This is the lower member of the door frame in front of a container's battery racks. Two door leaves close above it, and their lock rods hook into keepers on its front.

Depths count from the container's outer face, heights from the top of the bottom rail that the sill stands on.

- It fills the 3020 mm between two posts. A jamb, 70 wide and 100 deep, stands on each end.
- The door opening starts at height 100. The shut leaves' outer faces lie at depth 55, and their gaskets press down on the sill from there to depth 100.
- Four keepers sit at depth 55 and height 50, and 920, 1340, 1680 and 2100 mm from the left post. Their backs are 100 wide and 44 high.
- At the sill's height, cables hang from depth 156 inward.
- If battery gas ignites, each keeper is pulled outward with up to about 3.2 kN before the vents open.

It stands outdoors in driving rain. Quantity: 200 a year.

The sill has to give the gaskets a level seat and the keepers a firm face, and carry the jambs. A length of square tube does all three without any machining: 100 x 100 x 4 mm in S355, sawn to 3020 mm, welded to rail and posts and painted with the shell.

Its height brings the top face to the opening's lower edge. Its depth, from 55 to 155 mm, matches the jambs and stays just clear of the cables. The gasket's band ends at 100 mm, well within the top face.

The front face is flush with the shut leaves. Between its 8 mm corner radii it is flat for 84 mm, so the 44 mm high keepers lie flat on it.

The wall must resist the keepers' pull. Half of 3.2 kN goes to each edge, 28 mm away: 1600 x 28 / 2 / (100 x 4² / 6) = 84 MPa, taking the wall as clamped at its corners.

The model, in CadQuery:

```python
"""Battery sill. x runs from the left post, y inward from the sill's front face, which lies at depth 55, and z up from the top of the bottom rail."""

import cadquery as cq


def span(ends):
    return ends[1] - ends[0]


L = 12192
CORNER_L = 178
SIDE_X = (CORNER_L, L - CORNER_L)
TUBE_WALL = 4
POST_W = 100
FRONT_POSTS = (3680, 6160, 7260, 8894)
JAMB_D = 100
SILL_H = 100
BAY_X = (FRONT_POSTS[3] + POST_W, SIDE_X[1])  # frame of the battery doors


def hollow(w, h, wall):
    """Section of a rectangular tube, one corner at the origin."""
    outer = cq.Sketch().rect(w, h).vertices().fillet(2 * wall).reset()
    inner = cq.Sketch().rect(w - 2 * wall, h - 2 * wall).vertices().fillet(wall).reset()
    return (outer - inner).moved(cq.Location(cq.Vector(w / 2, h / 2, 0)))


d = JAMB_D
h = SILL_H
wall = TUBE_WALL
length = span(BAY_X)

result = cq.Workplane("YZ").placeSketch(hollow(d, h, wall)).extrude(length)
```
